This pin is one half of a robot's elbow hinge, and its outer end also carries a spring balancer. Positions count outward from the outer face of the fork ear that holds it. The ear is 36 mm thick, with an 80 mm bore and six M8 threads on a 99 mm circle. Inward, a taper roller bearing of 60 mm bore has a cone 22 mm long, whose outer end lies at −54.25 behind a 1 mm shim; a shaft seal runs on 80 mm between −51 and −41. Outward, the balancer's bearing, 30 mm bore and 25 wide, has its middle at 125 and is clamped by a cap with one M10 screw. An aluminium cover over the M8 screws' heads is pressed onto the pin's flange: its 115.9 mm bore starts at 2, and its 67 mm hole surrounds the pin between 19 and 26. The balancer pulls sideways with up to 8.5 kN, and the elbow bearing loads the pin with about 11 kN. Yearly need: 600.

The balancer's pull acts 125 mm outside the ear, so bending of this overhang governs. I turn the pin from tempered 42CrMo4 and grind the bearing seats and seal track in one holding, which keeps them in line.

An 80 mm shank fills the ear's bore, runs on under the seal and ends in the shoulder for the shim. An undercut, 2 mm wide and 0.3 mm deep, parts the ground 60 mm seat from this shoulder. In a plain corner the wheel would leave a radius, and the shim, whose 60.2 mm bore has only 0.09 mm of room all round on the seat, would ride up on it and upset the bearing's setting. Over the undercut the shim has 0.4 mm, which clears the undercut's own corner, turned to a radius of 0.2 mm at most. The undercut reaches 1 mm under the cone, where the ring's rounded corner doesn't bear on the seat anyway. A 116 mm flange, 10 mm thick, takes the six M8 screws.

Outside the flange the neck is 65 mm and tapers to 50. Where the 50 mm part begins, the stress is 8,500 × 79 / 12,270 = 55 MPa. At the 30 mm seat's shoulder it is 40 MPa. Both are low for this steel under repeated load.

The outer seat is 24.8 mm long for a 25 mm bearing, so the cap clamps the ring and not the pin's end.

The part in OpenSCAD (millimetres):

```openscad
// Balancer journal.

$fn = 180;
eps = 0.01;

BALANCER_Z = -265;
M10_PITCH = 1.5;
M8_CLEARANCE = 9;
K6 = 0.015;
SLIP = 0.04;
ROD_BEARING_BORE = 30;  // BS2-2206-2RS
ROD_BEARING_WIDTH = 25;
ELBOW_BEARING_BORE = 60;  // 30212
ELBOW_BEARING_WIDTH = 23.75;
SHIM = 1;  // picked in steps of 0.1 to set the taper bearings; those of the elbow spread its fork by 0.1 to 0.2, for a preload of 4 to 9 kN

FORK_OUTSIDE = 140;
JOURNAL = 80;
JOURNAL_CIRCLE = 99;
JOURNAL_SCREWS = 6;
ELBOW_SHOULDER = 62;

JOURNAL_FLANGE = 116;
JOURNAL_FLANGE_HEIGHT = 10;
JOURNAL_NECK = 65;
JOURNAL_STEP = ELBOW_SHOULDER + ELBOW_BEARING_WIDTH + SHIM - FORK_OUTSIDE;
BALANCER_STEP = -BALANCER_Z - ROD_BEARING_WIDTH / 2 - FORK_OUTSIDE;
PIN_NECK = 37;
// The end of a pin that carries a rod's bearing; it stops short, so that the cap clamps the inner ring.
ROD_END = BALANCER_STEP + ROD_BEARING_WIDTH - 0.2;
UNDERCUT = [ELBOW_BEARING_BORE - 0.6, ELBOW_BEARING_BORE + 1, JOURNAL_STEP - 2, JOURNAL_STEP];  // the wheel runs out here; corner radius 0.2 at most, so that the shim lies flat

// profile: [d, z, chamfer]
BALANCER_JOURNAL = [
    [0, JOURNAL_STEP - 23],
    [ELBOW_BEARING_BORE + K6, JOURNAL_STEP - 23, 1],
    [ELBOW_BEARING_BORE + K6, JOURNAL_STEP],
    [JOURNAL - SLIP, JOURNAL_STEP, 2],
    [JOURNAL - SLIP, 0],
    [JOURNAL_FLANGE, 0, 0.5],
    [JOURNAL_FLANGE, JOURNAL_FLANGE_HEIGHT, 0.5],
    [JOURNAL_NECK, JOURNAL_FLANGE_HEIGHT],
    [JOURNAL_NECK, 26],
    [50, 46],
    [50, BALANCER_STEP - 18],
    [PIN_NECK, BALANCER_STEP - 6],
    [PIN_NECK, BALANCER_STEP, 0.5],
    [ROD_BEARING_BORE + K6, BALANCER_STEP],
    [ROD_BEARING_BORE + K6, ROD_END, 1],
    [0, ROD_END]
];

function toward(a, b, distance) = a + (b - a) / norm(b - a) * distance;

// The points [r, z] of a turned profile, with its chamfers.
function chamfered(profile) =
    let (plain = [for (p = profile) [p[0] / 2, p[1]]], n = len(plain))
    [for (k = [0 : n - 1])
        each len(profile[k]) > 2
            ? [for (j = [k + n - 1, k + 1]) toward(plain[k], plain[j % n], profile[k][2])]
            : [plain[k]]];

module half_section() {
    difference() {
        polygon(chamfered(BALANCER_JOURNAL));
        // groove: [d, d, z, z]
        translate([UNDERCUT[0] / 2, UNDERCUT[2]])
            square([(UNDERCUT[1] - UNDERCUT[0]) / 2, UNDERCUT[3] - UNDERCUT[2]]);
    }
}

// A tap drill goes three pitches past the thread.
module tapped(d, depth, pitch) {
    core = d - pitch;
    floor_z = -depth - 3 * pitch;
    rotate_extrude()
        polygon([
            [0, eps], [d / 2, eps], [d / 2, -depth], [core / 2, -depth],
            [core / 2, floor_z], [0, floor_z - 0.3 * core]
        ]);
}

difference() {
    rotate_extrude() half_section();

    for (k = [0 : JOURNAL_SCREWS - 1])
        rotate([0, 0, 360 * k / JOURNAL_SCREWS])
            translate([JOURNAL_CIRCLE / 2, 0, -eps])
                cylinder(d = M8_CLEARANCE, h = JOURNAL_FLANGE_HEIGHT + 2 * eps);

    translate([0, 0, ROD_END]) tapped(10, 18, M10_PITCH);
}
```
